- Links the yaw and roll motors of a camera gimbal. Datum O: where the vertical yaw axis crosses the level roll axis.
- Yaw motor, above: its turning face lies 43.8 mm over O, with a hub 9 mm across and 1 mm proud, and three M2 threads on a 7 mm radius, 2.4 mm deep.
- Roll motor, behind: its mounting face lies 31.2 mm behind O and looks back. A spigot, 17 mm across, stands 5.8 mm out of it; three M2 threads, 4 mm deep, lie on a 10.8 mm radius, one straight down.
- On the spigot's end sits a 23 mm circuit board, 1 mm thick, with screw heads 1.6 mm high. It needs a closed room, with a removable cover behind.
- A 1.4 mm cable comes down the yaw axis and must reach that room, protected.
- The rolling camera rises to 39 mm above O at 10 mm to its left, and higher farther out.
- Load: 4.8 N down, 10 mm ahead of O.
- 1,500 a year.

The load is slight: 4.8 N x 45 mm = 216 N mm on a plate 20 x 4 mm, less its 3 mm channel, gives about 5 MPa. Screws, board and cable set the sizes. Aluminium 6061-T6 keeps both motor faces true and carries their heat away.

Seen from the side the arm is a hook, so it starts as an extruded profile of that shape, sawn to width and milled from behind, above and below.

The top plate is 4 mm thick. Its three M2 x 6 screws reach 2 mm into the motor and are countersunk, because the camera passes close beneath.

The head is 8.8 mm deep: the board's face and screw heads come to 5.8 + 1 + 1.6 = 8.4 mm. A 1.5 mm floor centres the spigot in a 17.1 mm bore, and posts left in the pocket carry the motor's screws, so these clamp metal on metal.

The cable lies in a 3 mm wide channel in the top, which steps down to 6.4 mm below the motor's face. From there a 3 mm hole drops into the head. A plastic film, glued over the channel behind the motor, and a silicone sleeve in the hole protect the cable.

The part in FreeCAD (millimetres):

```python
"""Yaw arm. The origin is the centre of the roll motor's mounting face, 31.2 mm behind O; x points down, y to the left and z ahead."""

import math
import FreeCAD as App
import Part
from FreeCAD import Vector

DECK = 134  # top of the aircraft's plate that the gimbal hangs from, above the floor
BOARD_T = 1.6
STANDOFF_L = 18
BELLY_T = 2
DAMPER_GAP = 8.6
UPPER_Z = DECK - BELLY_T - STANDOFF_L - BOARD_T
LOWER_Z = UPPER_Z - DAMPER_GAP - BOARD_T
YAW_RING_H = 5.7
BELL_END = 12.7
SPIGOT_D = 17
BELL_HUB_D = 9
CASE_SCREW_R = 10.8
BELL_SCREW_R = 7
ROLL_Z, PITCH_X = 40, 14.5
HEAD_R, HEAD_TAIL, NECK_W = 14.2, 33, 20
HEAD_T, HEAD_FLOOR, HEAD_WALL = 8.8, 1.5, 1.2
COVER_BOSSES = [(-18, 6.5), (-18, -6.5)]
ROLL_X = PITCH_X - HEAD_TAIL - BELL_END  # back of the roll motor's base
YAW_Z = LOWER_Z - YAW_RING_H
YAW_PLATE_T = 4
HUB_SEAT = BELL_HUB_D + 0.1
BELL_SINK, SINK_D = 4, 5  # from a bell's face to its screws' heads; the room for them
YAW_SLOPE = [(-13.5, 0), (-39.4, -5)]  # the yaw arm's top, from the bell's face
YAW_STEPS = [(0, -15, 2.8), (-15, -23, 4.6), (-23, -35.5, 6.4)]  # its wire channel: from, to, depth
CHANNEL_W, CHANNEL_DEPTH, WIRE_DROP = 3, 2.8, 13.5


def sin(angle):
    return math.sin(math.radians(angle))


def cos(angle):
    return math.cos(math.radians(angle))


def circle_of(radius, angles):
    return [(radius * cos(a), radius * sin(a)) for a in angles]


def bore(at, along, d, depth):
    return Part.makeCylinder(d / 2, depth, at, along)


def funnel(at, along, d, small):
    """A 90 degree countersink or lead-in, d across at the face."""
    return Part.makeCone(d / 2, small / 2, (d - small) / 2, at, along)


CASE_HOLES = circle_of(CASE_SCREW_R, (0, 120, 240))
BELL_HOLES = circle_of(BELL_SCREW_R, (0, 120, 240))
PILOT_BORE = SPIGOT_D + 0.1


def head_plan(z=0, wall=0, tail=HEAD_TAIL):
    r, neck = HEAD_R - wall, NECK_W / 2 - wall
    arc = Part.Arc(Vector(0, -r, z), Vector(r, 0, z), Vector(0, r, z)).toShape()
    points = [(0, r), (-9, r), (-26, neck), (wall - tail, neck), (wall - tail, -neck), (-26, -neck), (-9, -r), (0, -r)]
    sides = Part.makePolygon([Vector(x, y, z) for x, y in points])
    return Part.Face(Part.Wire([arc] + sides.Edges))


def head_pocket():
    plan = head_plan(-HEAD_FLOOR, HEAD_WALL)
    boss = Part.Face(Part.Wire(Part.makeCircle(3.3, Vector(CASE_SCREW_R + 1.2, 0, -HEAD_FLOOR))))
    for angle in (0, 120, 240):
        plan = plan.cut(boss.rotated(Vector(0, 0, 0), Vector(0, 0, 1), angle))
    return plan.Faces[0].makeOffset2D(-1.6).makeOffset2D(1.6)  # the cutter's corners


def head_features():
    """The board's pocket, the pilot for the motor's base and the screw holes."""
    down = Vector(0, 0, -1)
    tools = [head_pocket().extrude(Vector(0, 0, HEAD_FLOOR - HEAD_T)),
             bore(Vector(0, 0, 0), down, PILOT_BORE, HEAD_FLOOR)]
    for x, y in CASE_HOLES:
        tools.append(bore(Vector(x, y, 0), down, 2.2, HEAD_T))
    for x, y in COVER_BOSSES:
        tools.append(bore(Vector(x, y, 0), down, 2.4, HEAD_FLOOR))
    return tools


def bell_seat(face):
    """The recess for a bell's hub and the holes for its three screws, on a plane whose z runs into the piece."""
    along = face.Rotation.multVec(Vector(0, 0, 1))
    tools = [bore(face.Base, along, HUB_SEAT, CHANNEL_DEPTH),
             funnel(face.Base, along, HUB_SEAT + 0.6, HUB_SEAT)]
    for x, y in BELL_HOLES:
        tools.append(bore(face.multVec(Vector(x, y, 0)), along, 2.2, BELL_SINK))
        seat = face.multVec(Vector(x, y, BELL_SINK + 0.2))
        tools.append(bore(seat, along, SINK_D, 4))
        tools.append(funnel(seat, along * -1, SINK_D, 2.2))
    return tools


def channel(face, start, end, depth):
    """A wire channel along a plane's -x."""
    r = CHANNEL_W / 2
    plan = Part.Wire([
        Part.Arc(Vector(start, -r, 0), Vector(start + r, 0, 0), Vector(start, r, 0)).toShape(),
        Part.LineSegment(Vector(start, r, 0), Vector(end, r, 0)).toShape(),
        Part.Arc(Vector(end, r, 0), Vector(end - r, 0, 0), Vector(end, -r, 0)).toShape(),
        Part.LineSegment(Vector(end, -r, 0), Vector(start, -r, 0)).toShape(),
    ])
    return Part.Face(plan).extrude(Vector(0, 0, depth)).transformed(face.toMatrix())


YAW_TOP = YAW_Z - BELL_END - ROLL_Z
YAW_BELL = App.Placement(Vector(-YAW_TOP, 0, -ROLL_X),
                         App.Rotation(Vector(0, 0, 1), Vector(0, -1, 0), Vector(1, 0, 0), "ZXY"))  # in the yaw arm


def yaw_arm_profile(head_end, plate_end):
    """The yaw arm from the side, as (x, z) in the roll motor's coordinates."""
    corners = [(plate_end, 0), *YAW_SLOPE, (ROLL_X - HEAD_T, -5.8), (ROLL_X - HEAD_T, -YAW_TOP - head_end), (ROLL_X, -YAW_TOP - head_end),
               (ROLL_X, -8.8), (-13, -5.5), (-10, -YAW_PLATE_T), (plate_end, -YAW_PLATE_T)]
    return [(-YAW_TOP - z, x - ROLL_X) for x, z in corners]


def plate_end_waste():
    """What lies outside the plate's round end."""
    r = NECK_W / 2
    arc = Part.Arc(Vector(0, -r, -6), Vector(r, 0, -6), Vector(0, r, -6)).toShape()
    points = [(0, r), (0, r + 1), (NECK_W, r + 1), (NECK_W, -r - 1), (0, -r - 1), (0, -r)]
    sides = Part.makePolygon([Vector(x, y, -6) for x, y in points])
    waste = Part.Face(Part.Wire([arc] + sides.Edges)).extrude(Vector(0, 0, 12))
    return waste.transformed(YAW_BELL.toMatrix())


half_width = HEAD_R + 1
side = [Vector(x, -half_width, z) for x, z in yaw_arm_profile(HEAD_R + 1, NECK_W / 2 + 1)]
arm = Part.Face(Part.makePolygon(side + side[:1])).extrude(Vector(0, 2 * half_width, 0))
arm = arm.common(head_plan(-HEAD_T, 0, YAW_TOP + 1).extrude(Vector(0, 0, 60)))

tools = [plate_end_waste()]  # the plate's round end
tools += head_features()
tools += bell_seat(YAW_BELL)
for start, end, depth in YAW_STEPS:
    tools.append(channel(YAW_BELL, start, end, depth))
tools.append(bore(YAW_BELL.multVec(Vector(YAW_STEPS[-1][1], 0, 0)), Vector(1, 0, 0), CHANNEL_W, WIRE_DROP))

for tool in tools:
    arm = arm.cut(tool)

result = arm.removeSplitter()
Part.show(result)
```
